We need the side cover for one pole of a 1000 V fuse holder; 400,000 a year. Datum: pole's middle, back of foot; x across, y along, z up, in mm. The shell, of PA6-GF30, ends at x -7; the next pole starts at x -9. Its outline is 78 long and 42 high, with a nose 45 long up to z 55. It has 2.6 holes at (y, z) (±15, 11.4) and (-7.3, 23.6). Its wire windows, open on this side from z 15.3 to 27.5, must end up 6.8 wide about x 0. A fuse carrier turns here at (9.5, 46.5) with 100 N. Its sprung bar, 1.6 thick, circles that axis at radius 10 from +25° to -30° and must be held at both ends. Cages 12.6 wide slide at y ±31, under screw heads kept below z 36.9. The foot's recess for a 35 mm rail, 35.4 wide and 5 deep, stays free. Two clips tie the plate to the next pole, through 3.3 square holes 7 deep at (±22, 12.5). The handle's root, 3.1 in radius, rests at (-5.8, 55.8) and passes through the plate's top edge. Live fuse jaws stand close beside the plate about (-14, 33). The joint is permanent, without metal.

A permanent joint without metal points to ultrasonic welding, so the cover is moulded in the shell's own resin, PA6-GF30 V0. A ridge 0.6 mm wide and 0.5 high follows the shell's walls and melts into them. A ridge 0.3 mm high, enough for amorphous resins, is too small for nylon, which is semi-crystalline and freezes before so little melt has spread. Three chamfered 2.5 mm pegs in the 2.6 mm holes locate the plate. They are 5 mm long, because the tongues reach 3.55 mm into the shell and the ledges 3.85: pegs of 3 mm would still be outside when these go in. Their play is 0.05 mm all round. The outer two stand 15 mm from the middle, so the plate's ends, 39 mm out, can swing 0.05 x 39 / 15 = 0.13 mm; 2.4 mm pegs would allow 0.26. Tongues, pads, props and the cam for the carrier's bar therefore have 0.15 mm play against the shell in y and z, and leave the locating to the pegs. In return, the moulds of plate and shell must agree within 0.1 mm over the 30 mm between the outer pegs. In x the tongues keep their reach, or the throat would grow.

The plate is 2 mm thick, and everything on it stands along the mould's pull, so two mould halves make it. Tongues fill the open sides of the wire windows and leave the 6.8 mm throat.

A 3 mm stub carries the carrier: 100 N at 1.3 mm gives 49 MPa. The cam beside it stands 9.9 mm from the axis at its crests. The bar's outer edge runs at 10.8, so it is pushed in 0.9 mm and drops behind a steep flank at each end. Low pads guide the cages, and ledges back up the hold on the screw heads; the shell's ceiling props them once they have given 0.15 mm.

The part in CadQuery (millimetres):

```python
"""Cover."""

from math import cos, radians, sin, tan
import cadquery as cq

POLE, LENGTH, SHOULDER, NOSE, TOP = 18, 78, 42, 45, 55
SIDE, DRAFT, PLAY = 2, 0.6, 0.2
WALL = 1.6
END_WALL = 2.3
RIB = 1.3
DECK_Z = 18
HALF, END, INSIDE = POLE / 2, LENGTH / 2, POLE / 2 - SIDE
INNER_END, CEILING = END - END_WALL, SHOULDER - WALL
SLOPE = tan(radians(DRAFT))
FOOT_Y, FOOT_ANGLE = -24, 30
COVER_EDGE = 1.2
OPENING_Y = 15.2  # far edge of the carrier's opening
NOTCH_FROM, NOTCH_TO, NOTCH_LEAN = -9, 0, 1
MOUTH_W, MOUTH_Z, TONGUE_Z = 10.2, (17, 27.5), 15.3
THROAT_W = 6.8
FUNNEL_L = 1.5
GANG_Y, GANG_Z, RECESS_D, RECESS_DEPTH = 22, 12.5, 7, 1.1
GANGS = [(-GANG_Y, GANG_Z), (GANG_Y, GANG_Z)]
GANG_HOLE, GANG_TUBE, GANG_DEPTH = 3.3, 5.3, 7  # square tubes for the ganging clips
PEG_Y, PEG_Z, PEG_D, PEG_L, PEG_BOSS = 15, 11.4, 2.5, 5, 5  # they locate the cover for welding, so they outreach tongues and ledges
LEAD_IN, SEAM, TIP_GAP = 0.4, 0.15, 0.05  # chamfer of pegs and stubs; play of the cover in the base, in y and z; play of the tongues in x
BEAD_W, BEAD_H, BEAD_ANGLE = 0.6, 0.5, 30  # the cover's energy director, sized for nylon and drawn as moulded: it melts into the base
RAIL_W, RAIL_Z, LIP_SLOT, HOOK_REACH = 35.4, 5, 1.2, 2.2
LATCH_Z = (1.45, RAIL_Z - LIP_SLOT)
LUG_Y = 24.6
COIL_D = 3
POCKET_Z = LATCH_Z[1] + COIL_D + 2 * PLAY
CAP_D = 10.3
FUSE_AT, FUSE_SLOPE = (2.7, 34.5), 10  # so deep that both caps have left their clips before one rises to the rim
FUSE = cq.Location((*FUSE_AT, 0), (0, 0, 1), -FUSE_SLOPE)
HANDLE_TOP = 58.9
ROOT_Y = -5.8
ROOT_R = 3.1
ROOT = (ROOT_Y, HANDLE_TOP - ROOT_R)
PIVOT = (9.5, 46.5)
STUB_D = 3
STUB_L = 2.8
OPEN = 55
SPINE_W = 8.4
SPINE_H = 13.6
SPINE_U = (-13.5, 20.3)
GUIDE_R = 30.5  # the curved wall that pushes the fuse home
TOE = 2
CAM = [(11.2, 24.3), (9.9, 20.3), (10.6, -1), (9.9, -21.5), (10.9, -31.5)]  # (radius, angle) from the pivot: a steep flank at each end
SCREW_Y = 31
HEAD_D = 7.8
HEAD_H = 3.1
SHANK_L = 10.2
CAGE_T = 1.6
CAGE_W = 12.6
CAGE_L = 7.8
CAGE_Z = 15.4
WIRE_ROOM = 5.5
LEDGE, LEDGE_W, LEDGE_T, SHELF_T = 0.75, 5.6, 2.2, 1.1  # ledges over the head keep it in; shelves under it take the driver's push
SHAFT_Y = SCREW_Y - CAGE_L / 2 - 2 * PLAY
STRIP_T = 0.8
JAW_W = 5.6
JAW_ROOM, FENCE_H, FENCE_U, FENCE_V = 0.8, 1.4, -9.8, (-8.8, -1.3)  # the side walls are sunk beside the upper jaws and ribbed behind them, for 14 of creepage
TAIL_Z = CAGE_Z + CAGE_T + WIRE_ROOM + STRIP_T / 2
HEAD_Z = TAIL_Z + STRIP_T / 2 + SHANK_L
LEDGE_Z, SHELF_DROP = HEAD_Z + HEAD_H + 0.3, (INSIDE + HEAD_D / 2) * SLOPE
UPPER_U = -16
UPPER_V = -8


def toward(start, length, angle):
    """The point that lies length from start, at angle from the first axis."""
    return start[0] + length * cos(radians(angle)), start[1] + length * sin(radians(angle))


def across(x):
    """The plane of the side view, at x."""
    return cq.Workplane("YZ", origin=(x, 0, 0))


def along_fuse(x):
    """The plane of the side view, at x, turned and moved to the fuse."""
    return across(x).transformed(rotate=(0, 0, -FUSE_SLOPE), offset=(*FUSE_AT, 0))


def patch(plane, a0, a1, b0, b1, depth, taper=None):
    """A block on a rectangle between limits."""
    return plane.moveTo((a0 + a1) / 2, (b0 + b1) / 2).rect(abs(a1 - a0), abs(b1 - b0)).extrude(depth, taper=taper)


def rounded(*points):
    """A plate as thick as the side wall, on a polygon of (a, b) or (a, b, radius) corners."""
    plate = across(-HALF).polyline([p[:2] for p in points]).close().extrude(SIDE)
    for a, b, *radius in points:
        if radius:
            corner = cq.selectors.NearestToPointSelector((-HALF + SIDE / 2, a, b))
            plate = plate.edges(corner).fillet(radius[0])
    return plate


def bent(x, path, thickness, radius, setback=0):
    """The outline, at x, of a strip that is bent along its middle line at this radius, with its ends set back."""
    points = [cq.Vector(*p) for p in path]
    ways = [(b - a).normalized() for a, b in zip(points, points[1:])]
    normals = [cq.Vector(-way.y, way.x) for way in ways]
    stations = [(points[0] + ways[0] * setback, normals[0])]
    for corner, way0, way1, n0, n1 in zip(points[1:], ways, ways[1:], normals, normals[1:]):
        reach = radius * tan(way0.getAngle(way1) / 2)
        turn = radius if way0.cross(way1).z > 0 else -radius
        start, middle = corner - way0 * reach, (n0 + n1).normalized()
        stations += [(start, n0), (start + (n0 - middle) * turn, middle), (corner + way1 * reach, n1)]
    stations.append((points[-1] - ways[-1] * setback, normals[-1]))

    left = [(p + n * (thickness / 2)).toTuple()[:2] for p, n in stations]
    right = [(p - n * (thickness / 2)).toTuple()[:2] for p, n in stations]
    outline = across(x).moveTo(*right[0])
    for side in (left, right[::-1]):
        outline = outline.lineTo(*side[0])
        for start, middle, end in zip(side[1::3], side[2::3], side[3::3]):
            outline = outline.lineTo(*start).threePointArc(middle, end)
        outline = outline.lineTo(*side[-1])
    return outline.close().val()


def bead(path):
    """A ridge of the energy director along its middle line."""
    lean, radius = BEAD_H * tan(radians(BEAD_ANGLE)), BEAD_W + BEAD_W / 2
    root = bent(-INSIDE, path, BEAD_W, radius)
    crest = bent(-INSIDE + BEAD_H, path, BEAD_W - 2 * lean, radius, lean)
    return cq.Solid.makeLoft([root, crest], True)


FOOT_Z = (END + FOOT_Y) * tan(radians(FOOT_ANGLE))
OUTLINE = [(-END, FOOT_Z, 3), (FOOT_Y, 0, 3), (END, 0, 4), (END, SHOULDER, 2.5), (NOSE / 2, SHOULDER, 0.8), (NOSE / 2, TOP, 2),
           (-NOSE / 2, TOP, 2.5), (-NOSE / 2, SHOULDER, 0.8), (-END, SHOULDER, 2.5)]
OPENED = cq.Location((*PIVOT, 0), (0, 0, 1), -OPEN) * cq.Location((-PIVOT[0], -PIVOT[1], 0)) * FUSE
TOE_U, TOE_V = SPINE_U[1] - TOE, -SPINE_H / 2 - TOE
BARRIER_V = TOE_V - 2 * PLAY
STOP_PEG = (OPENED * cq.Location((TOE_U, BARRIER_V - PEG_BOSS / 2 - PLAY, 0))).toTuple()[0][:2]  # its boss backs the open stop
PEGS = [(-PEG_Y, PEG_Z), (PEG_Y, PEG_Z), STOP_PEG]
TAIL_END = SCREW_Y + CAGE_L / 2


def rail_recess():
    """Recess and fixed hook of the DIN foot."""
    hook_y, hook_z, edge = HOOK_REACH - RAIL_W / 2, RAIL_Z - LIP_SLOT, RAIL_W / 2
    return rounded((hook_y - 1.5, -1), (edge + 4.6, -1), (edge, 3, 2), (edge, RAIL_Z), (-edge, RAIL_Z), (-edge, hook_z),
                   (hook_y - 0.7, hook_z), (hook_y, hook_z - 0.7), (hook_y, 0.5, 1))


def wall_fittings(gap):
    """What stands inside each side wall, gap from the base's walls: pivot stub, detent cam, cage guides, creepage rib and ganging tubes."""
    cam, back = [toward(PIVOT, *point) for point in CAM], NOSE / 2 - WALL - gap
    shaft_z = (CAGE_Z - INSIDE * SLOPE + gap, HEAD_Z - SHELF_T - SHELF_DROP - gap)
    fittings = across(-INSIDE).center(*PIVOT).circle(STUB_D / 2).extrude(STUB_L).faces(">X").edges().chamfer(LEAD_IN)
    fittings = fittings.union(
        across(-INSIDE).polyline([*cam, (back, cam[-1][1]), (back, cam[0][1])]).close()
        .extrude(INSIDE - SPINE_W / 2 - 2 * PLAY)
    )
    for start, height in ((SHAFT_Y + gap, INSIDE - CAGE_W / 2 - PLAY), (TAIL_END + PLAY, INSIDE - CAGE_W / 2 + CAGE_T)):
        # beside the cage, and before it, behind the tongue's seams
        guide = patch(across(-INSIDE), start, INNER_END - gap, *shaft_z, height)
        fittings = fittings.union(guide.mirror("XZ", union=True))
    fittings = fittings.union(patch(along_fuse(-INSIDE), FENCE_U, FENCE_U + RIB, *FENCE_V, FENCE_H))
    tube = cq.Sketch().rect(GANG_TUBE, GANG_TUBE).vertices().fillet(0.8)
    for place in GANGS:
        fittings = fittings.union(across(-INSIDE).center(*place).placeSketch(tube).extrude(GANG_DEPTH - SIDE, taper=DRAFT))
    return fittings


def jaw_room():
    """What is sunk into the inside of each side wall, beside the upper jaws."""
    room = patch(along_fuse(-INSIDE), UPPER_U - JAW_W, FENCE_U - PLAY, UPPER_V, CAP_D / 2, -JAW_ROOM)
    return room.intersect(across(-INSIDE).center(*PIVOT).circle(GUIDE_R - PLAY).extrude(-JAW_ROOM))


def wall_cuts():
    """What is sunk into each side wall: ganging recesses with their square holes, and the notch for the handle's root."""
    floor = ROOT[1] - ROOT_R + 0.05
    recesses = across(-HALF).pushPoints(GANGS).circle(RECESS_D / 2).extrude(RECESS_DEPTH)
    holes = across(-HALF).pushPoints(GANGS).rect(GANG_HOLE, GANG_HOLE).extrude(GANG_DEPTH, taper=DRAFT)
    notch = (
        across(-HALF)
        .polyline([(NOTCH_FROM, floor), (NOTCH_TO, floor), (NOTCH_TO + NOTCH_LEAN, TOP + 0.5), (NOTCH_FROM - NOTCH_LEAN, TOP + 0.5)])
        .close()
        .extrude(SIDE)
    )
    return recesses.union(holes).union(notch)


def tongues(gap=0):
    """The cover's tongues, which close the wire windows at the side."""
    jamb, back = -THROAT_W / 2 - TIP_GAP, INNER_END - PLAY
    return (
        cq.Workplane("XY", origin=(0, 0, TONGUE_Z + gap))
        .polyline([(-INSIDE, back), (jamb, back), (jamb, END - FUNNEL_L), (-MOUTH_W / 2 - TIP_GAP, END), (-INSIDE, END)])
        .close()
        .extrude(MOUTH_Z[1] - TONGUE_Z - 2 * gap)
        .mirror("XZ", union=True)
    )


def weld_paths():
    """The middle lines of the base's walls, on which the cover is welded."""
    end, nose, shaft, hook, lug = END - END_WALL / 2, (NOSE - WALL) / 2, SHAFT_Y - RIB / 2, -(RAIL_W + WALL) / 2, LUG_Y - WALL / 2
    shoulder, top, rail, pocket, floor, deck = SHOULDER - WALL / 2, TOP - WALL / 2, RAIL_Z + WALL / 2, POCKET_Z + RIB / 2, CAGE_Z - WALL / 2, DECK_Z - RIB / 2
    upper = [(end, MOUTH_Z[1]), (end, shoulder), (nose, shoulder)]
    paths = [[*upper, (nose, top), (OPENING_Y + WALL, top)], [*[(-y, z) for y, z in upper], (-nose, TOP - WALL)],
             [(-end, TONGUE_Z - 1.5), (-end, FOOT_Z + 0.2), (FOOT_Y + 0.2, WALL / 2), (hook, WALL / 2), (hook, rail), (lug, rail), (lug, pocket),
              (end, pocket), (end, TONGUE_Z - 1.5)],
             [(GANG_Y, LATCH_Z[0] / 2), (TAIL_END, LATCH_Z[0] / 2)], [(BEAD_W - shaft, deck), (shaft - BEAD_W, deck)]]
    for s in (-1, 1):
        paths += [[(s * end, floor), (s * shaft, floor), (s * shaft, TAIL_Z - 1)], [(s * shaft, TAIL_Z + 1), (s * shaft, CEILING)]]
    return paths


cover = rounded(*OUTLINE).faces("<X").edges().fillet(COVER_EDGE).cut(rail_recess())

# energy director
for path in weld_paths():
    cover = cover.union(bead(path))

cover = cover.union(wall_fittings(SEAM)).union(tongues(SEAM))

# pegs
for y, z in PEGS:
    peg = cq.Solid.makeCone(PEG_D / 2, PEG_D / 2 - PEG_L * SLOPE, PEG_L, cq.Vector(-INSIDE, y, z), cq.Vector(1, 0, 0))
    cover = cover.union(cq.Workplane(obj=peg).faces(">X").edges().chamfer(LEAD_IN))

# ledges over the screw heads, each propped against the base's ceiling
for y in (-SCREW_Y, SCREW_Y):
    for width, height in ((LEDGE_W, LEDGE_T), (WALL, CEILING - LEDGE_Z - SEAM)):
        cover = cover.union(
            patch(across(-INSIDE), y - width / 2, y + width / 2, LEDGE_Z, LEDGE_Z + height, INSIDE - HEAD_D / 2 + LEDGE, DRAFT)
        )

cover = cover.cut(wall_cuts()).cut(jaw_room())

result = cover
```
